Two separate wheel drives of a small toy share one central frame, 100,000 a year. Measure x from the toy's mid-plane, y rearward and z up from the wheel axis. The left drive has a size 130 motor (20 mm can, 15 mm over flats, 25 mm long) on (y -23, z 10) with its front face at x 7.5; 2 mm gear pins at (-13.1, 11.4) and (-12, 0) from x 4.2; and a nylon journal at (0, 0) from x 5.2, 4.8 mm at its gear but drafted to 4.7 at x 9 and 4.6 at its end, turning at 146 rpm. The right drive is the same, turned half round the vertical. Gear covers meet the frame at x ±9. The toy's floor lies at z -11.5 and its deck at z 22. Screw bosses stand at z -3, y ±39.8, and roller springs push up with 1 N at y ±46, between discs 9.6 mm apart.

Shaft distances decide whether small gears run, so one moulding holds every pin, both inner bearings and both motors. Acetal suits it: it is stiff, slides well on the journals and needs no bushes.

The frame is 18 mm wide with a 1.2 mm web in its mid-plane, hollowed from both sides so that thick sections don't sink. Each motor slides in from the side opposite its gears and stops against a 1.5 mm wall. Pin holes narrow from 2.12 mm at the mouth to about 2.0 at the bottom, so pins enter easily and then sit closely; the journal bores start at 4.9 mm. Short 4 mm spigots locate the covers. The frame's underside stands at z -11.38 at the mid-plane, 0.12 mm clear of the toy's floor. If it were 0.2 mm lower, it would reach 0.08 mm into the floor and land there before the arms meet their bosses. The covers' undersides are level with the floor where they meet the frame, so their designer is asked to raise them by 0.2 mm too, on the outside only, which leaves a wall of 1 mm and the gears their room.

Two arms, 9 mm wide and 2.2 mm thick, reach fore and aft. They take the hold-down screws, pass between the roller discs and give the springs their upper seat. Slides form the arms' screw holes.

CAD program (build123d, mm):

```python
"""Gear frame. Here z counts from the ground, 18 mm below the wheel axis."""

from functools import cache
from math import acos, atan2, cos, hypot, radians, sin, tan
from build123d import *

SLIGHT = 0.6
PILOT_D = 1.8
CLEAR_D = 2.5
BOSS_D = 4.6
LEAD = 0.3  # lead-in of pins and bores
WALL = 1.5
KEEL_Z = 5
MODULE = 0.5
STAGES = [(8, 32), (10, 36), (10, 38)]  # 54.7 : 1
WHEEL_D = 36
PIN_D = 2
AXLE_Z = WHEEL_D / 2
JOURNAL_D, JOURNAL_X = 4.8, (5.2, 19.5)  # the output gear's hub, which runs in the frame and the cover
MOTOR_AT, MOTOR_FACE_X = (-23, 28), 7.5  # y, z of the left drive; the right drive is the same, turned half round
MOTOR_D = 20
MOTOR_FLATS = 15
CASE = [(18, KEEL_Z + WALL + 0.2, 4), (32.4, 10.3, 3), (32.4, 39.7, 7)]  # y, z, corner radius; the underside clears the toy's floor, so that the arms seat first
CASE_WALL = 1.2
FRAME_X = 9
FRAME_POCKET = [(15.2, 7.9), (18, 7.9), (25.6, 9.9), (25.6, 16.4), (21, 16.5), (15.2, 19.3)]  # y, z
CASE_SCREWS = [(-28, 13.8), (28, 13.8), (0, 35.4)]
PIN_X = 4.2
ARM_Z, ARM_W, ARM_T, ARM_SCREWS = 15, 9, 2.2, [(0, -39.8), (0, 39.8)]  # the frame's arms, which hold it down and bear on the rollers' springs
ROLLER_Y = 46
SHOE_SPRING_D = 4


def both(half):
    """A closed outline from its half at x >= 0."""
    return [*half, *((-x, v) for x, v in reversed(half) if x)]


def twice(x, v):
    return [(x, v), (-x, v)]


def at_x(x):
    return Plane.YZ.offset(x)


def at_z(z):
    return Plane.XY.offset(z)


def grown(outline, by):
    """A polygon with its sides moved outward by so much."""
    points = [Vector(*p) for p in outline]
    turning = 1 if sum(a.cross(b).Z for a, b in zip(points, points[1:] + points[:1])) > 0 else -1
    normals = [(b - a).normalized().cross(Vector(0, 0, turning)) for a, b in zip(points, points[1:] + points[:1])]
    return [tuple(p + (m + n) * (by / (1 + m.dot(n))))[:2] for p, m, n in zip(points, normals[-1:] + normals, normals)]


def prism(outline, plane, amount, grow=0, draft=0):
    corners = grown(outline, grow)
    with BuildPart() as part:
        with BuildSketch(plane):
            Polygon(*corners, align=None)
        if draft:
            with BuildSketch(plane.offset(amount)):
                Polygon(*grown(corners, -abs(amount) * tan(radians(draft))), align=None)
            loft(ruled=True)
        else:
            extrude(amount=amount, dir=plane.z_dir)
    return part.part


def peg(d, plane, length, spots=((0, 0),), draft=SLIGHT):
    """Round pegs or holes that start on a plane at diameter d and narrow along their length."""
    way = plane if length > 0 else plane.reverse()
    tip = d / 2 - abs(length) * tan(radians(draft))
    starts = [Plane(plane.from_local_coords(spot), way.x_dir, way.z_dir) for spot in spots]
    return [Solid.make_cone(d / 2, tip, abs(length), p) if draft else Solid.make_cylinder(d / 2, abs(length), p) for p in starts]


def pins(d, plane, length, spots=((0, 0),)):
    """Pegs with a lead-in on their tips."""
    tips = lambda solid: solid.edges().filter_by(GeomType.CIRCLE).sort_by(SortBy.RADIUS)[:1]
    return [solid.chamfer(LEAD, None, tips(solid)) for solid in peg(d, plane, length, spots)]


def mouths(d, plane, way, spots=((0, 0),)):
    """Cutters for the lead-ins of bores that run from a plane along its normal (1) or against it (-1)."""
    return peg(d + 2 * LEAD, plane, way * (LEAD + 0.2), spots, 45)


def rib(plane, u, v, height, draft=SLIGHT):
    """A block between two values of u and two of v that stands on a plane and narrows toward its top."""
    return prism([(u[0], v[0]), (u[1], v[0]), (u[1], v[1]), (u[0], v[1])], plane, height, draft=draft)


def pilots(plane, depth, spots):
    """The holes that tapping screws cut their threads in."""
    return peg(PILOT_D + abs(depth) * tan(radians(SLIGHT)), plane, depth, spots)


def centre_distance(stage):
    return MODULE * sum(STAGES[stage]) / 2


SECOND_AT = (-centre_distance(2), AXLE_Z)


def first_gear_place():
    """Above the line from the second gear to the motor, in mesh with both."""
    dy, dz = MOTOR_AT[0] - SECOND_AT[0], MOTOR_AT[1] - SECOND_AT[1]
    near, far, across = centre_distance(1), centre_distance(0), hypot(dy, dz)
    way = atan2(dz, dy) - acos((near**2 + across**2 - far**2) / (2 * near * across))
    return SECOND_AT[0] + near * cos(way), SECOND_AT[1] + near * sin(way)


FIRST_AT = first_gear_place()
SHAFTS = [MOTOR_AT, FIRST_AT, SECOND_AT, (0, AXLE_Z)]


def case_outline(inset=0.0):
    corners = grown(both([(y, z) for y, z, _ in CASE]), -inset)
    radii = [r - inset for _, _, r in CASE]
    with BuildSketch() as sketch:
        Polygon(*corners, align=None)
        for corner, radius in zip(corners, radii + radii[::-1]):
            fillet(sketch.vertices().sort_by_distance(corner)[0], radius)
    return sketch.sketch


def motor_outline(grow=0.0, at=(0, 0)):
    with BuildSketch() as sketch:
        with Locations(at):
            Circle(MOTOR_D / 2 + grow)
            Rectangle(MOTOR_FLATS + 2 * grow, 30, mode=Mode.INTERSECT)
    return sketch.sketch


def frame_half():
    """The side of the frame at x > 0, less the motor pockets."""
    with BuildPart() as half:
        with BuildSketch(at_x(0)):
            add(case_outline(-0.08))
        extrude(amount=FRAME_X, taper=SLIGHT)
        with BuildSketch(at_x(FRAME_X)):
            with Locations((0, 23.1)):
                RectangleRounded(27.6, 30.6, 1)
            for way in (-1, 1):
                Polygon(*[(way * y, z) for y, z in FRAME_POCKET][::way], align=None)
            with Locations(*twice(29.9, 17.3)):
                Circle(1.1)
        extrude(amount=CASE_WALL / 2 - FRAME_X, taper=SLIGHT, mode=Mode.SUBTRACT)
        add(peg(BOSS_D, at_x(FRAME_X), -FRAME_X, [FIRST_AT, SECOND_AT, CASE_SCREWS[2]], -SLIGHT) + peg(JOURNAL_D + 2.8, at_x(FRAME_X), -FRAME_X, SHAFTS[3:], -SLIGHT)
            + pins(4, at_x(FRAME_X), 1, CASE_SCREWS))
        add(rib(at_x(0), (-1.2, 1.2), (CASE_SCREWS[2][1], CASE[2][1] - 0.5), FRAME_X))
        with BuildSketch(at_x(0)):
            for way in (-1, 1):
                root, tip = CASE[1][0] - 0.5, ROLLER_Y + SHOE_SPRING_D / 2 + 0.8
                arm = [(root, ARM_Z), (tip, ARM_Z), (tip, ARM_Z + ARM_T), (root, ARM_Z + ARM_T)]
                Polygon(*[(way * y, z) for y, z in arm][::way], align=None)
        extrude(amount=ARM_W / 2, taper=SLIGHT)
        add(peg(PIN_D + 0.12, at_x(FRAME_X), PIN_X - 0.1 - FRAME_X, SHAFTS[1:3]) + pilots(at_x(FRAME_X + 1), -8.5, CASE_SCREWS), mode=Mode.SUBTRACT)
        add(peg(JOURNAL_D + 0.1, at_x(FRAME_X), JOURNAL_X[0] - 0.1 - FRAME_X, SHAFTS[3:]) + peg(3.4, at_x(FRAME_X), 0.7 - FRAME_X, SHAFTS[3:]), mode=Mode.SUBTRACT)
        add(mouths(PIN_D + 0.12, at_x(FRAME_X), -1, SHAFTS[1:3]) + mouths(JOURNAL_D + 0.1, at_x(FRAME_X), -1, SHAFTS[3:]), mode=Mode.SUBTRACT)
    return half.part


def motor_pocket(grow=0.1, past=0.0):
    """For the left drive's motor, which goes in from the right."""
    with BuildPart() as pocket:
        with BuildSketch(at_x(MOTOR_FACE_X + past)):
            add(motor_outline(grow, MOTOR_AT))
        extrude(amount=-MOTOR_FACE_X - FRAME_X - 1 - past, taper=-SLIGHT)
    return pocket.part


def half_turn(shape):
    return [shape, shape.rotate(Axis.Z, 180)]


@cache
def make_gear_frame():
    with BuildPart() as frame:
        add(half_turn(frame_half()))
        add(half_turn(motor_pocket() + peg(6.2, at_x(0), FRAME_X, [MOTOR_AT], 0)), mode=Mode.SUBTRACT)
        add(peg(CLEAR_D, at_z(ARM_Z), 3, ARM_SCREWS, 0), mode=Mode.SUBTRACT)
    return frame.part


result = make_gear_frame()
```
